**Spring retainer for a toy robot's shoulder.** A spring round a plastic spigot presses the arm on its hub. This piece closes the end of the spigot and holds the spring down.

- Spigot: 7.7 mm across at its tip, with a central hole for a 2.6 mm tapping screw (head 4.9 mm).
- Two keys stand 0.8 mm proud of the tip. Each is 2.6 mm wide and reaches from 1.6 to 3.55 mm from the axis, on opposite sides.
- Spring: 13 mm outside, 10 mm inside, pushing outward with 70 N.
- When a child turns the arm, the spring drags on this piece. The screw must not work loose.
- A screw pillar in the arm passes 15 mm from the axis.
- Quantity: 200,000 a year.

The drag of the spring must go into the spigot's keys and not into the screw. One punched slot, 9.3 by 2.9 mm, does this: it fits over both keys and also passes the screw. It stays inside the spring's 10 mm bore, so the spring's end rests on solid metal.

The plate is a 15 mm square with 5 mm corners, wide enough for the 13 mm spring. Its corners sweep a radius of 8.5 mm, well inside the pillar.

At 1 mm it is thicker than the keys are high, so the screw clamps it on the spigot. The weak section runs along the slot, where 5.7 mm of metal is left. Half the spring's load, 35 N at about 1.8 mm from the screw head, gives 35 × 1.8 / (5.7 × 1² / 6) = 66 MPa there. Mild steel carries that. The plate is stamped in one piece, tumbled to break its edges, and zinc plated.

The part in build123d (millimetres):

```python
"""Hub plate. It holds the arm's spring down. Its slot is keyed to the hub, so that turning the arm can't undo the screw."""

import math
from build123d import *

CLEAR_D = 2.9
HUB_PLATE_T = 1
HUB_KEY = 3.2


def rect(a0, a1, b0, b1, r=0):
    return [(a0, b0, r), (a1, b0, r), (a1, b1, r), (a0, b1, r)]


def corners(points):
    """Each corner of an outline: its place, its radius and the ways to its neighbours."""
    spots = [Vector(p[0], p[1]) for p in points]
    for k, p in enumerate(points):
        yield spots[k], p[2] if len(p) > 2 else 0, (spots[k - 1] - spots[k]).normalized(), (spots[(k + 1) % len(spots)] - spots[k]).normalized()


def outline(points, place):
    """A closed wire through corners (a, b) or (a, b, radius); place puts (a, b) in space."""
    runs = []
    for p, r, back, ahead in corners(points):
        half = math.radians(back.get_angle(ahead)) / 2
        run = [p + back * (r / math.tan(half)), p + (back + ahead).normalized() * (r / math.sin(half) - r), p + ahead * (r / math.tan(half))] if r else [p]
        runs.append([place(v.X, v.Y) for v in run])
    edges = []
    for run, following in zip(runs, runs[1:] + runs[:1]):
        edges += [Edge.make_three_point_arc(*run)] if len(run) > 1 else []
        edges.append(Edge.make_line(run[-1], following[0]))
    return Wire(edges)


HUB_PLATE = rect(-7.5, 7.5, -7.5, 7.5, 5)

with BuildPart() as plate:
    with BuildSketch():
        add(Face(outline(HUB_PLATE, Vector)))
        SlotCenterToCenter(2 * HUB_KEY, CLEAR_D, mode=Mode.SUBTRACT)
    extrude(amount=HUB_PLATE_T)

result = plate.part
```
